The beam carries a take-out robot's arm and slides 925 mm fore and aft indoors; 120 a year. In millimetres from front end, underside and middle plane, it meets two rails 20 wide (±50, from 17 to 1,397, M5 every 60 from 47), a stop bar 44 long behind them (M6 at ±16 and ±38, 1,407 and 1,431), a head (M8 at ±69/28, ±78/100, ±78/187, ±45/252; 6 mm pins at ±71/11), two M4 cable clips (right side, 167 up, at 560 and 760) and, on its roof 266 up, a rear cover sloped 23° (M5 at ±25, 1,200 and 1,360) and a chain plate (M5 at ±16, 979 and 1,007). A drive belt's two end blocks lie against its left side at -78, reach 24 up, and pull on the stop bar and the head. A 10 mm hose and 8 mm cable enter right near 885 and leave left near 65, a 5 mm lead leaves the roof at 26/40, and the arm pulls down with 3 kN, 1,099 ahead of the front guide blocks.

A closed extrusion in 6063-T6 gives thin walls and screw ports in one step, and 120 beams a year use about 180 m of it. It is 180 mm wide, with 4 mm walls, an 8 mm floor and a 7 mm roof. Its foot, 26 mm high, is only 156 mm wide, which leaves room for the belt's end blocks. The arm's moment is 3,000 x 1,099 = 3.3 kN m; the 110 mm roof alone, 258 mm above the floor, carries it at under 20 MPa.

Two ribs divide the inside into three chambers. Thickened corners, where ribs, roof and foot meet the walls, take the head's M8 threads, 24 mm deep. The floor is thick enough for the rails' screws.

Extruded faces aren't true enough for rails, so both seats are milled. An 80 mm land stays between them, 2.5 mm proud, as a shoulder for each rail; it is cut away for the stop bar. The front end is milled square to the seats.

Hose and cable run through the top chamber between two side windows. The rear is sawn at 23° to suit the cover.

The model, in CadQuery:

```python
"""Cross beam."""

import math
import cadquery as cq

SIDES = (-1, 1)
PITCH = {3: 0.5, 4: 0.7, 5: 0.8, 6: 1, 8: 1.25, 10: 1.5, 12: 1.75, 14: 2, 16: 2}  # ISO 261, coarse
LEAD_IN = 0.5
DOWEL_FIT = 0.02  # a dowel's hole is so much under in the piece that keeps it, and so much over in the other


def four(a, b):
    return [(i * a, j * b) for i in SIDES for j in SIDES]


GUIDES = {25: (23, 22, 36, 48, 84, 58, 5.5, 35, 35, 6, 8, 7, 11, 9),
          20: (20, 17.5, 30, 44, 77.5, 50.5, 4.6, 36, 32, 5, 6, 6, 9.5, 8.5),
          15: (15, 15, 28, 34, 79, 57, 4.3, 34, 26, 4, 5, 4.5, 7.5, 5.3)}
RAIL_PITCH = 60
SHOULDER = 2.5
DATUM_PIN = (6, 20)
DATUM_SUNK = 12


def rail_holes(length):
    return [RAIL_PITCH * (k + 0.5) for k in range(length // RAIL_PITCH)]


X_RANGE = (-320, 605)
CAR_BACK = 275
X_RAIL_X, X_RAIL_L = 50, 1380
BUFFER_L = 15
CROSS_FRONT, CROSS_L, CROSS_W, CROSS_H, CROSS_MITRE = -502, 1512, 180, 266, 23
CROSS_FOOT, CROSS_STEP, CROSS_SHOULDER, CROSS_ROOF = 78, (26, 34), 189, 55
CROSS_WALL, CROSS_FLOOR, CROSS_TOP, CROSS_RIBS, CROSS_RIB = 4, 8, 7, (100, 187), 3.5
CROSS_PORTS = [(s * x, z) for x, z in ((69, 28), (78, 100), (78, 187), (45, 252)) for s in SIDES]  # M8
CROSS_PINS = [(s * 71, 11) for s in SIDES]
CROSS_LAND = X_RAIL_X - GUIDES[20][0] / 2
EXIT_WINDOW = [(42, 213, 8), (96, 213, 8), (88, 253, 8), (34, 253, 8)]
ENTRY_WINDOW = [(835, 206, 8), (935, 206, 8), (935, 244, 8), (835, 244, 8)]
WINDOW_FLOOR = 54.5
ROOF_HOLE_AT, ROOF_HOLE = (26, 40), 14  # for the arm switch's lead
BAR_T = 44
BAR_HOLES = [(x, y) for x in (-38, -16, 16, 38) for y in (10, BAR_T - 10)]  # the bar lies in a slot across the beam's land
BAR_Y = CAR_BACK + X_RANGE[1] + BUFFER_L - CROSS_FRONT
X_RAIL_Y = BAR_Y - X_RAIL_L  # the belt pulls the stop bar against the rails' ends
CLIP_YS = (560, 760)
TAIL_HOLES = [(s * 25, y) for s in SIDES for y in (1200, 1360)]
CHAINS = {"small": (46, 35, 73, 57, 7, 10, 5), "large": (56, 50, 116, 100, 9, 12, 6)}
CHAIN_LINKS = {"Z": ("large", 15, 17), "X": ("small", 10, 12), "Y": ("small", 18, 6)}  # in the fixed and the moving run


def moving_end(axis):
    size, first, last = CHAIN_LINKS[axis]
    return (first - last) * CHAINS[size][0]


X_CHAIN_Y = 560
X_DRIVER_HOLES = four(16, 14)
MITRE = math.tan(math.radians(CROSS_MITRE))


def outline(workplane, points):
    """A closed wire through corners (x, y) or (x, y, radius)."""
    for k, corner in enumerate(points):
        at, radius = cq.Vector(*corner[:2]), corner[2] if len(corner) > 2 else 0
        a, b = ((cq.Vector(*points[j % len(points)][:2]) - at).normalized() for j in (k - 1, k + 1))
        half = math.acos(max(-1, min(1, a.dot(b)))) / 2
        reach = radius / math.tan(half)
        start, end = at + a * reach, at + b * reach
        workplane = workplane.lineTo(start.x, start.y) if k else workplane.moveTo(start.x, start.y)
        if radius:
            middle = at + (a + b).normalized() * (radius / math.sin(half) - radius)
            workplane = workplane.threePointArc((middle.x, middle.y), (end.x, end.y))
    return workplane.close()


def symmetric(half):
    return half + [(-p[0], *p[1:]) for p in reversed(half) if p[0]]


def cross_section():
    """Its outside as extruded, and the three chambers."""
    side, wall = CROSS_W / 2, CROSS_WALL
    lean = (side - CROSS_ROOF) / (CROSS_H - CROSS_SHOULDER)
    inside = lambda z: side - wall * math.hypot(1, lean) - lean * (z - CROSS_SHOULDER)
    low, high, rib, roof = *CROSS_RIBS, CROSS_RIB / 2, CROSS_H - CROSS_TOP
    outside = symmetric([(CROSS_FOOT, -SHOULDER, 2), (CROSS_FOOT, CROSS_STEP[0], 1), (side, CROSS_STEP[1], 3), (side, CROSS_SHOULDER, 12), (CROSS_ROOF, CROSS_H, 10)])
    chambers = [[(64, CROSS_FLOOR, 4), (64, 19, 2), (61, 22, 2), (61, 36, 5), (side - wall, 38, 3), (side - wall, low - 8, 3), (70, low - 8, 5), (70, low - rib, 1)],
                [(70, low + rib, 1), (70, low + 8, 5), (side - wall, low + 8, 3), (side - wall, high - 8, 3), (70, high - 8, 5), (70, high - rib, 1)],
                [(70, high + rib, 1), (70, high + 8, 5), (inside(high + 8), high + 8, 2), (inside(244), 244, 3), (37, 244, 5), (37, roof, 3)]]
    return outside, [symmetric(half) for half in chambers]


def x_driver_y():
    return X_CHAIN_Y + moving_end("X") + CHAINS["small"][0] / 2 - CROSS_FRONT


def land_slots():
    """Where the land between the rails is milled away: for the stop bar, and at the mitre."""
    return [(BAR_Y - 0.05, BAR_Y + BAR_T + 0.05), (CROSS_L - 12, CROSS_L)]


front = cq.Workplane("XZ")
bottom = cq.Workplane("XY")
top = cq.Workplane("XY", origin=(0, 0, CROSS_H))
right = cq.Workplane("YZ", origin=(CROSS_W / 2, 0, 0))

outside, chambers = cross_section()
beam = outline(cq.Workplane("XZ"), outside).extrude(-CROSS_L)
for chamber in chambers:
    beam = beam.cut(outline(cq.Workplane("XZ"), chamber).extrude(-CROSS_L))
mitre = [(CROSS_L, 0), (CROSS_L, CROSS_H), (CROSS_L - MITRE * CROSS_H, CROSS_H)]
beam = beam.cut(cq.Workplane("YZ").polyline(mitre).close().extrude(CROSS_W, both=True))

# the rail seats
beam = beam.cut(
    cq.Workplane("XY")
    .pushPoints([(s * (CROSS_LAND + CROSS_W) / 2, CROSS_L / 2) for s in SIDES])
    .rect(CROSS_W - CROSS_LAND, CROSS_L)
    .extrude(-SHOULDER)
)
for y0, y1 in land_slots():
    beam = beam.cut(
        cq.Workplane("XY").center(0, (y0 + y1) / 2).rect(2 * CROSS_W, y1 - y0).extrude(-SHOULDER)
    )

# Blind threads; the core hole runs four pitches deeper.
beam = beam.copyWorkplane(front).pushPoints(CROSS_PORTS).hole(8, 24)
beam = beam.copyWorkplane(front).pushPoints(CROSS_PORTS).hole(round(8 - PITCH[8], 1), 24 + 4 * PITCH[8])

# Bores with a lead-in.
pin_bore = DATUM_PIN[0] - DOWEL_FIT
beam = (
    beam.copyWorkplane(front)
    .pushPoints(CROSS_PINS)
    .cskHole(pin_bore, pin_bore + 2 * LEAD_IN, 90, DATUM_SUNK + 2)
)

beam = beam.cut(
    outline(cq.Workplane("YZ", origin=(-CROSS_W, 0, 0)), EXIT_WINDOW).extrude(CROSS_W - WINDOW_FLOOR)
)
beam = beam.cut(
    outline(cq.Workplane("YZ", origin=(WINDOW_FLOOR, 0, 0)), ENTRY_WINDOW).extrude(CROSS_W - WINDOW_FLOOR)
)

beam = beam.cut(
    bottom.pushPoints([(s * X_RAIL_X, X_RAIL_Y + y) for s in SIDES for y in rail_holes(X_RAIL_L)])
    .circle(5 / 2)
    .extrude(CROSS_FLOOR)
)
beam = beam.cut(
    cq.Workplane("XY").pushPoints([(x, BAR_Y + y) for x, y in BAR_HOLES]).circle(6 / 2).extrude(CROSS_FLOOR)
)
beam = (
    beam.copyWorkplane(top)
    .pushPoints(TAIL_HOLES + [(x, y + x_driver_y()) for x, y in X_DRIVER_HOLES])
    .hole(5, CROSS_TOP)
)
beam = beam.copyWorkplane(right).pushPoints([(y, CROSS_RIBS[1] - 20) for y in CLIP_YS]).hole(4, CROSS_WALL)
beam = beam.copyWorkplane(top).pushPoints([ROOF_HOLE_AT]).hole(ROOF_HOLE, CROSS_TOP)

result = beam
```
